- Three-tooth cutting blade for a brush cutter working in dense grass, weeds and bramble.
- Cutting circle: 250 to 260 mm.
- Mounting: centred on a boss 25.25 mm across and 1.2 mm high, and clamped between two flanges 56 mm across. The clamp takes 1.4 to 2.0 mm of thickness.
- Speed: 4,790 rpm at full power, always the same way round.
- Load: 8.1 N m when jammed, plus blows from stones and stumps.
- Users want to turn it over when one set of edges is blunt.
- Wet sap and soil; stored damp.
- 60,000 a year.

Stones call for the thickest blade the clamp accepts, so it is 2.0 mm spring steel, blanked from hardened strip. Grinding the edges and painting follow. The bore is 25.4 mm and the circle 255 mm.

A round hub of 63 mm radius reaches well beyond the flanges. The three teeth are about 60 mm wide where they leave it and taper outward. Their roots have 3 mm radii, because a sharp corner there would start a crack.

Centrifugal load is small. A tooth of about 50 g at 92 mm radius pulls with some 1.2 kN, or about 10 MPa over 60 x 2 mm. Blows decide the section, not speed.

Both sides of every tooth are ground at 25 degrees. Only one side leads at a time, so turning the blade over brings up fresh edges. The bevel starts 15% of the way out and leaves the root at full thickness.

The model, in CadQuery:

```python
"""Blade."""

from math import hypot, radians, tan
import cadquery as cq

BLADE_D = 255
BLADE_T = 2
BLADE_BORE = 25.4
BLADE_HUB_R, TOOTH_ROOT, TOOTH_TIP, BEVEL, BEVEL_START = 63, (57, 30), (125, 23.5), 25, 0.15

edge, run = cq.Vector(TOOTH_TIP) - cq.Vector(TOOTH_ROOT), BLADE_T / tan(radians(BEVEL))
root, tip = cq.Vector(TOOTH_ROOT) - edge * 0.3, cq.Vector(TOOTH_TIP) + edge * 0.1

tooth = (
    cq.Workplane("XY")
    .polyline([(root.x, -root.y), (tip.x, -tip.y), (tip.x, tip.y), (root.x, root.y)])
    .close()
    .extrude(BLADE_T)
)
bevel = (
    cq.Workplane(cq.Plane(cq.Vector(TOOTH_ROOT) + edge * BEVEL_START, (0, 0, 1), edge))
    .polyline([(BLADE_T, 0), (0, run), (0, -1), (BLADE_T, -1)])
    .close()
    .extrude(edge.Length)
)

blade = cq.Workplane("XY").circle(BLADE_HUB_R).extrude(BLADE_T)
for angle in (0, 120, 240):
    blade = blade.union(tooth.rotate((0, 0, 0), (0, 0, 1), angle))

blade = (
    blade.intersect(cq.Workplane("XY").circle(BLADE_D / 2).extrude(BLADE_T))
    .edges("|Z")
    .filter(lambda e: hypot(e.Center().x, e.Center().y) < BLADE_HUB_R + 1)
    .fillet(3)
)
blade = blade.cut(cq.Workplane("XY").circle(BLADE_BORE / 2).extrude(BLADE_T))

for angle in (0, 120, 240):  # both edges of each tooth are ground, so the blade can be turned over
    for cutter in (bevel, bevel.mirror("XZ")):
        blade = blade.cut(cutter.rotate((0, 0, 0), (0, 0, 1), angle))

result = blade
```
